Four posts carry the upper rim of a robot's shell above its chassis plate. Each stands on a 3 mm plate with a 3.4 mm hole and ends 44 mm higher under a plastic lug, 4 mm thick, with a 3.4 mm hole in line. M3 screws come from below and from above. When someone lifts the robot by its rim, two posts may take its whole 96 N in tension. They stand indoors, hidden under the deck, and 160 are needed a year.

At 48 N each the load is slight, so handling and the thread decide the size. I take 8 mm bright bar in 6061-T6, which leaves 2.5 mm of metal round an M3 thread. The stress is 48 / 43 mm² = 1.1 MPa.

The bar is faced to 44 mm, chamfered 0.5 mm and tapped at both ends in the lathe. The outside stays as drawn. Length is the one dimension that matters, since four posts set the rim's height together.

The threads are 9 mm deep. M3 x 10 screws reach 7 mm in through the plate and 6 mm through the lug, so one screw length serves both ends and neither bottoms. Both ends are alike, so the post can't be fitted the wrong way up.

CAD program (build123d, mm):

```python
"""Deck post."""

from build123d import *

PLATE_T = 3
UPPER_Z = 212
LUG_Z = 259
UPPER_TOP = UPPER_Z + PLATE_T
PITCH = {2: 0.4, 2.5: 0.45, 3: 0.5, 4: 0.7, 5: 0.8}


def level(z):
    return Plane.XY.offset(z)


def chamfered(outline, ends=0):
    """A turned outline with its chamfers as points. At its ends a chamfer runs inward (ends=-1, a shaft) or outward (1, a bore)."""
    points = []
    for k, (r, z, *size) in enumerate(outline):
        if not size:
            points.append((r, z))
            continue
        for near in (k - 1, k + 1):
            way = Vector(outline[near][0] - r, outline[near][1] - z).normalized() if 0 <= near < len(outline) else Vector(ends, 0)
            points.append((r + way.X * size[0], z + way.Y * size[0]))
    return points


def turned(outside, inside=None, mode=Mode.ADD):
    """Revolves an outline about z."""
    bore = chamfered(inside, 1) if inside else [(0, outside[0][1]), (0, outside[-1][1])]
    with BuildSketch(Plane.XZ) as sketch:
        Polygon(*chamfered(outside, -1), *bore[::-1], align=None)
    revolve(sketch.sketch, Axis.Z, mode=mode)


def blind_threads(plane, spots, d, depth):
    """Tapped holes into the plane, drilled three pitches deeper than the thread."""
    core, drilled = (d - PITCH[d]) / 2, depth + 3 * PITCH[d]
    with BuildPart(mode=Mode.PRIVATE) as hole:
        turned([(0.01, -drilled - 0.6 * core), (core, -drilled), (core, -depth), (d / 2, -depth), (d / 2, 0)])
    add([plane.location * Pos(*spot) * hole.part for spot in spots], mode=Mode.SUBTRACT)


DECK_POST = dict(d=8, length=LUG_Z - UPPER_TOP, thread=3, depth=9)


def pillar(d, length, thread, depth):
    with BuildPart() as post:
        turned([(d / 2, 0, 0.5), (d / 2, length, 0.5)])
        blind_threads(level(length), [(0, 0)], thread, depth)
        blind_threads(-Plane.XY, [(0, 0)], thread, depth)
    return post.part


result = pillar(**DECK_POST)
```
